- Ties each side wall of a spin coater's hood down to the chassis, halfway along the case. The hood is lowered from above, then screwed from beneath.
- Datum: the line where the wall's inner face, carried downward, meets the plane of the chassis's top. Distances run inward and up, in mm.
- Hood wall: 2 mm aluminium, starting 19.5 up; the bracket is joined to it for good.
- Chassis: its edge lies 19.5 inward. An M3 screw comes up through it 28 inward.
- Base tray between them: its inner corner is rounded R18.5 about a point 18 inward and 12.5 up. Above that its wall stands 0.5 outside the datum.
- A buzzer stands on the chassis from 39 inward.
- Load: the 9 kg machine is lifted by its hood, at worst with all its weight on the two brackets: 9 x 9.81 / 2 = 44 N each.
- Needed: 600 a year.

The tray's rounded corner decides the shape. A plain right-angled bend with an outer radius of 4 mm would run into it by about 1.9 mm. Two bends of 45° cut the corner instead, starting 14 mm up the leg and ending 14 mm inward, and so pass inside the curve.

The leg reaches 42 mm up, which leaves 22.5 mm on the hood wall for spot welds. The foot ends 36 mm inward, 3 mm short of the buzzer, and rests on the last 16.5 mm of that length. Its 4.2 mm hole, 28 mm inward, takes a clinch nut, since nobody can reach a loose nut under the closed hood.

The material is 2 mm aluminium 5052, laser-cut and bent, so that it welds to the wall and is coated with it. At 24 mm wide, 44 N with a lever of 27 mm gives 44 x 27 / 16 = 74 MPa in the leg, against a yield of about 190 MPa.

The model, in OpenSCAD:

```openscad
// Side bracket. Its two bends of 45 degrees clear the base tray's rounded corner.

$fn = 96;

HOOD_T = 2; // thickness of the bracket's sheet, the same as the hood wall's
HOOD_BEND = 2; // inner radius of the two creases
TAB_W = 24;
TAB_LEG = 42;
BRACKET_SLANT = 14;
BRACKET_REACH = 36;
BRACKET_NUT = 28;
CLINCH_HOLE = 4.2; // for the M3 clinch nut

eps = 0.01;
outer_bend = HOOD_BEND + HOOD_T;
shift = outer_bend * tan(45 / 2);

// The area within the bends, whose creases have radius r; over extends its far sides.
module within_bends(r, over = 0) {
    side = outer_bend - r;
    hull() {
        translate([outer_bend, BRACKET_SLANT + shift]) circle(r);
        translate([BRACKET_SLANT + shift, outer_bend]) circle(r);
        polygon([
            [side, TAB_LEG + over],
            [BRACKET_REACH + over, side],
            [BRACKET_REACH + over, TAB_LEG + over]
        ]);
    }
}

module section() {
    difference() {
        within_bends(outer_bend);
        within_bends(HOOD_BEND, eps);
    }
}

module bracket() {
    difference() {
        rotate([90, 0, 0])
            linear_extrude(TAB_W, center = true)
                section();
        translate([BRACKET_NUT, 0, -eps])
            cylinder(d = CLINCH_HOLE, h = HOOD_T + 2 * eps);
    }
}

bracket();
```
